Children change the cell of this toy quadcopter with an adult's screwdriver. The part closes the cell's bay from below and must stay on the craft when open. Datum: centre of the bay, at the craft's underside, z up into the craft, in mm.
- Opening: 18.2 x 31.2, longer along y.
- Hinge: a 0.8 pin along x at y -18.4, z 1.5, held in lugs that leave 8.6 between them. The edge of the opening behind it lies at y -20.2.
- Lock: an M1.6 thread at (0, 18.6) that starts at z 3.6. The screw is 6 long; only its last 2.5 is threaded, and the shank above is 1.15 thick. It must not drop out when loosened. The craft's face round the screw, against which the part is clamped, lies at z 1.
- Cell: 17 x 30, underside at z 2, weighing 6 g, with a cushion of 8 x 10, longer along y, under its middle.
- A fall of 1 m; a swing of at least 90°.
- 100,000 a year.

It has to be stiff at little thickness and hold a hinge, so I mould it in ABS. The plate is 1 mm thick and 17.6 x 30.6 mm, which leaves a 0.3 mm gap all round and 1 mm under the cell for the cushion.

The hinge knuckle is 8 mm long and 3 mm across, with a 1.05 mm bore that turns freely on the pin; a slide in the mould forms it. The open door comes to rest against the edge behind the hinge at about 100 degrees, and a child will push it further. That bends the plate most next to the knuckle, so it thickens there to 2 mm.

At the other end a round ear carries a 1.3 mm hole for the screw. The 1.6 mm thread is driven through it once. After that the 1.15 mm shank turns freely, and the thread can't fall back through, so the loosened screw hangs in the door.

The part in CadQuery (millimetres):

```python
"""Battery door."""

import cadquery as cq

FLOOR_Z = 6  # underside of the belly
BAY_X = 9.1
BAY_Y = 15.6
DOOR_T, DOOR_GAP, TONGUE_T, TONGUE_X = 1, 0.3, 2, 5.7
HINGE_Y = -18.4
KNUCKLE_R = 1.5
KNUCKLE_X = 4
KNUCKLE_BORE = 1.05
HINGE_Z = FLOOR_Z + KNUCKLE_R
LOCK_Y = 18.6
LOCK_EAR_R = 2.2
LOCK_HOLE = 1.3
PAD_L = 10


def door_plan(height):
    """The door in plan, with the hinge's tongue and the screw's ear, raised to a height."""
    floor = cq.Workplane("XY", origin=(0, 0, FLOOR_Z))
    panel = (
        floor.rect(2 * (BAY_X - DOOR_GAP), 2 * (BAY_Y - DOOR_GAP))
        .extrude(height)
        .edges("|Z")
        .fillet(1)
    )
    tongue = floor.center(0, HINGE_Y / 2).rect(2 * KNUCKLE_X, -HINGE_Y).extrude(height)
    ear = (
        floor.center(0, LOCK_Y / 2)
        .slot2D(LOCK_Y + 2 * LOCK_EAR_R, 2 * LOCK_EAR_R, 90)
        .extrude(height)
    )
    return panel.union(tongue).union(ear)


def make_battery_door():
    # The tongue thickens towards the hinge, where the open door's stop bends it most
    door = (
        cq.Workplane("YZ")
        .polyline([
            (HINGE_Y, FLOOR_Z),
            (-PAD_L / 2, FLOOR_Z),
            (-PAD_L / 2, FLOOR_Z + DOOR_T),
            (2 - BAY_Y, FLOOR_Z + DOOR_T + 0.4),
            (HINGE_Y + 2, FLOOR_Z + TONGUE_T),
            (HINGE_Y, FLOOR_Z + TONGUE_T),
        ])
        .close()
        .extrude(TONGUE_X, both=True)
        .intersect(door_plan(TONGUE_T))
        .union(door_plan(DOOR_T))
    )
    # The screw's thread is driven through this hole once, and then keeps it in the door
    door = door.cut(
        cq.Workplane("XY", origin=(0, LOCK_Y, FLOOR_Z)).circle(LOCK_HOLE / 2).extrude(DOOR_T)
    )
    hinge = cq.Workplane("YZ", origin=(-KNUCKLE_X, HINGE_Y, HINGE_Z))
    web = cq.Workplane("XY", origin=(0, HINGE_Y, FLOOR_Z)).box(
        2 * KNUCKLE_X, KNUCKLE_R, KNUCKLE_R, centered=(True, False, False)
    )
    return (
        door.union(hinge.circle(KNUCKLE_R).extrude(2 * KNUCKLE_X))
        .union(web)
        .cut(hinge.circle(KNUCKLE_BORE / 2).extrude(2 * KNUCKLE_X))
    )


result = make_battery_door()
```
